This rotating piece joins a belt pulley and a ball nut to two bearings, in a lift with four screws. Heights are from the housing's foot.

- Bearings 40 x 68 x 19: inner rings at 20 to 39 and 51 to 70. A locknut M40 x 1.5, 12 high, tightens from below.
- Shaft seal for 50 mm, at 71 to 79, where the housing ends.
- Pulley: underside at 115, bored 64 across and 10 deep from below, then a 6 mm web.
- Ball nut: flange on that web, body 40 across reaching down to 90; six M6 x 25 screws on a 51 circle at 0, 180, ±45 and ±135 degrees enter 9 mm below the web.
- The screw, 25 across, rises through the middle. A disc 30 across on its lower end has its top at 15 when down, and must be stopped at 77, with up to 28 kN.
- Normal load: 7 kN.
- 4,000 a year.

The end stop sets the material. The disc's 30 mm rim meets a step with a 27 mm bore, so 28 kN falls on 134 mm², about 210 MPa. Aluminium would be close to yielding; C45 takes it, and also gives the seal a steel face to run on. The sleeve is turned from bar and blackened.

From below, the outside is an M40 x 1.5 thread, a 40 mm bearing seat, a shoulder at 70 that bears on the upper bearing, and a 50 mm seal track. The head is 64 across and starts 2 mm above the housing. It fits the pulley's bore and centres it.

Inside, a 31 mm bore lets the disc rise to the step at 77. Above it, a pocket 40 mm across and 36 deep centres the ball nut and leaves 1 mm below its end. That leaves the head a 12 mm wall for the six M6 threads, which clamp nut, pulley and sleeve together.

The model, in CadQuery:

```python
"""Nut sleeve. Turns in the housing, and carries the pulley and the ball nut. The step in its bore is the lift's upper stop.
z = 0 is the sleeve's lower end, 6 above the housing's foot. sleeve_z, sleeve_top, upper_cup_z and disc_z count from the floor, 38 below that foot."""

from math import cos, radians, sin
import cadquery as cq

clearance = 25
base_t = 6
floor_z = clearance + base_t
faced = 1  # depth of the seat that is milled flat under the lift base, on which the housing stands
stroke = 60
overtravel = 2
lift_base_t = 11
recess = 3
lift_base_z = floor_z - faced
seat_z = lift_base_z + lift_base_t
recess_z = seat_z - recess
bearing_bore = 40
taper_w = 19
upper_cup_z = 89
seal_bore = 50
sleeve_z, sleeve_top, sleeve_head_d, sleeve_head_h, sleeve_bore, sleeve_pocket = 44, 163, 64, 44, 27, 36
nut_d = 40
nut_circle = 51
nut_angles = (-45, 0, 45, 135, 180, 225)
stop_d = 30
stop_t = 10
buffer_t = 3
disc_z = recess_z + buffer_t + overtravel
metric = {3: (0.5, 3.4, 5.5, 6.7, 2.5), 4: (0.7, 4.5, 7, 9, 3), 5: (0.8, 5.5, 8.5, 11.2, 4), 6: (1, 6.6, 10, 13.4, 5), 8: (1.25, 9, 13, 17.9, 6), 10: (1.5, 11, 16, 22.4, 8),
          12: (1.75, 13.5, 18, 26.9, 10)}


def turned(profile):
    """Revolves the (radius, z) profile about z."""
    return cq.Workplane("XZ").polyline(profile).close().revolve(360, (0, 0, 0), (0, 1, 0))


def tapped(body, points, z, d, depth):
    """Blind threads, drilled two pitches deeper."""
    pitch = metric[d][0]
    return (
        body.copyWorkplane(cq.Workplane("XY", origin=(0, 0, z)))
        .pushPoints(points).hole(d, depth)
        .pushPoints(points).hole(d - pitch, depth + 2 * pitch)
    )


journal_d = bearing_bore + 0.016
sleeve_l, shoulder_z, stop_z = sleeve_top - sleeve_z, upper_cup_z + taper_w - sleeve_z, disc_z + stop_t + stroke + overtravel - sleeve_z
sleeve_thread_l = 16.5  # M40 x 1.5
nut_sleeve_profile = [(stop_d / 2 + 1.5, 0), (bearing_bore / 2 - 1.2, 0), (bearing_bore / 2, 1.2), (bearing_bore / 2, sleeve_thread_l), (journal_d / 2, sleeve_thread_l + 1),
                      (journal_d / 2, shoulder_z), (seal_bore / 2 - 1, shoulder_z), (seal_bore / 2, shoulder_z + 2), (seal_bore / 2, sleeve_l - sleeve_head_h),
                      (sleeve_head_d / 2 - 0.02, sleeve_l - sleeve_head_h), (sleeve_head_d / 2 - 0.02, sleeve_l - 1), (sleeve_head_d / 2 - 1.02, sleeve_l), (nut_d / 2 + 0.52, sleeve_l), (nut_d / 2 + 0.02, sleeve_l - 0.5),
                      (nut_d / 2 + 0.02, sleeve_l - sleeve_pocket), (sleeve_bore / 2, sleeve_l - sleeve_pocket), (sleeve_bore / 2, stop_z), (stop_d / 2 + 0.5, stop_z), (stop_d / 2 + 0.5, 1)]
nut_bolts = [(nut_circle / 2 * cos(radians(angle)), nut_circle / 2 * sin(radians(angle))) for angle in nut_angles]

result = tapped(turned(nut_sleeve_profile), nut_bolts, sleeve_l, 6, 12)
```
